The driven gear of a drone's rotor turns a motor's 37,300 rpm into 7,900 at the propeller and runs dry. Its place is given from the rotor's axis and the top of the upper shaft bearing (z = 0).

The nylon pinion has 11 teeth, module 0.3, 20°, profile shift +0.35, and stands 9.45 mm away, from z = -0.2 to 3.0. The steel shaft has a 1.4 mm knurl. The bearing's face is 4.6 mm across. The propeller's hub has its lower face at z = 7.3, with a pocket in it 3 mm across and 0.5 deep.

A cover lies over the gear from z = 4.6, with a 4.4 mm hole on the axis up to z = 6.9. Screw bosses leave a radius of 8.5 mm free, and the floor is at z = -0.5.

Peak torque is 6.6 mN·m. Someone will press down on the propeller; that push should reach the bearing without shifting the press fits. Quantity: 800,000 a year.

The speeds ask for a ratio of about 4.7, so 11 pinion teeth call for 52. A profile shift of -0.35 balances the pinion's and keeps the standard centre distance of 9.45 mm. Acetal runs dry against nylon with little wear.

The face is 2 mm wide. At the pitch radius, 6.6 / 7.8 = 0.85 N reaches the teeth, or about 0.85 / (2 x 0.3 x 0.27) = 5 MPa at a root, which the negative shift makes slimmer. Strength is ample, so the body is thinned: a 0.9 mm web with six 2.8 mm holes, inside a rim of about the same thickness, which helps it cool evenly and stay round.

The hub is 7.15 mm long. It runs from just above the bearing, through the cover, to the propeller's hub, so a push from above goes straight down through it. At 3.8 mm, tapering upward, it clears the cover's hole.

The bore is 1.35 mm for the knurl, with a lead-in below. A pin gate on the hub's upper end fills the gear from the middle, and its stub hides in the propeller hub's pocket.

CAD program (build123d, mm):

```python
"""Spur gear. Its hub runs up through the cover to the propeller's hub, so that a push on the propeller goes straight into the upper bearing. Here z = 0 is the hub's lower end, 0.15 above that bearing's top."""

from math import acos, cos, degrees, pi, radians, sin, tan
from build123d import *

DRAFT = 1
MODULE = 0.3
GEAR_TEETH = 52
SHIFT = 0.35
BACKLASH = 0.08
SEAT_BORE = 1.35
TUBE_TOP = 31.3
END_FLOAT = 0.15
GEAR_Z, GEAR_FACE, GEAR_WEB, GEAR_HUB, GEAR_RIM_D, GEAR_HOLES = TUBE_TOP + END_FLOAT, 2, 0.9, 3.8, 12.8, (6, 4.3, 2.8)
HUB_LOW = 38.6
LEAD_IN = 0.2


def lean(height, angle=DRAFT):
    return abs(height) * tan(radians(angle))


def turned(profile, at=Location()):
    """A revolve of (radius, z) points about z."""
    with BuildPart() as part:
        with BuildSketch(Plane.XZ):
            Polygon(*profile, align=None)
        revolve(axis=Axis.Z)
    return at * part.part


def pegs(d, tip, root, places=((0, 0),), draft=DRAFT):
    """Round bosses or core pins of diameter d at tip."""
    peg = turned([(0, tip), (d / 2, tip), (d / 2 + lean(tip - root, draft), root), (0, root)])
    return [Pos(x, y) * peg for x, y in places]


def holes(d, z0, z1, places=((0, 0),)):
    return pegs(d, z0, z1, places, draft=0)


def polar(radius, angle, x=0):
    return x + radius * cos(radians(angle)), radius * sin(radians(angle))


def teeth(module, count, shift=0, addendum=1):
    """An involute gear's outline at 20 degrees, with a tooth on +x."""
    pitch, alpha = module * count / 2, radians(20)
    base, root, tip = pitch * cos(alpha), pitch - module * (1.25 - shift), pitch + module * (addendum + shift)
    involute = lambda a: tan(a) - a
    half = lambda r: degrees((module * (pi / 2 + 2 * shift * tan(alpha)) - BACKLASH / 2) / (2 * pitch) + involute(alpha) - involute(acos(min(base / r, 1))))
    low, step, edges = max(base, root), 360 / count, []
    radii = (low, (low + tip) / 2, tip)
    for k in range(count):
        rise, fall = ([Vector(polar(r, k * step + side * half(r))) for r in radii] for side in (-1, 1))
        start, end, following = (Vector(polar(root, k * step + a)) for a in (-half(low), half(low), step - half(low)))
        edges += [Edge.make_three_point_arc(*rise), Edge.make_line(rise[-1], fall[-1]), Edge.make_three_point_arc(*fall), Edge.make_line(end, following)]
        if low > root:
            edges += [Edge.make_line(start, rise[0]), Edge.make_line(fall[0], end)]
    return Face(Wire(edges))


GEAR_RIM_Z, GEAR_HEIGHT = 0.6, HUB_LOW - GEAR_Z


def seat_bore(low, high):
    """A bore for the shaft's knurl, with a lead-in at its lower end."""
    return turned([(0, low), (SEAT_BORE / 2 + LEAD_IN, low), (SEAT_BORE / 2, low + LEAD_IN), (SEAT_BORE / 2, high), (0, high)])


count, circle, hole = GEAR_HOLES
with BuildPart() as part:
    with BuildSketch(Plane.XY.offset(GEAR_RIM_Z)):
        add(teeth(MODULE, GEAR_TEETH, -SHIFT))
        with PolarLocations(circle, count):
            Circle(hole / 2, mode=Mode.SUBTRACT)
    extrude(amount=GEAR_FACE)
    under, over = (GEAR_RIM_Z + (GEAR_FACE + side * GEAR_WEB) / 2 for side in (-1, 1))
    add(holes(GEAR_RIM_D, 0, under) + holes(GEAR_RIM_D, over, GEAR_HEIGHT), mode=Mode.SUBTRACT)
    add(holes(GEAR_HUB, 0, over) + pegs(GEAR_HUB - 2 * lean(GEAR_HEIGHT - over), GEAR_HEIGHT, over))
    add(seat_bore(0, GEAR_HEIGHT), mode=Mode.SUBTRACT)

result = part.part
```
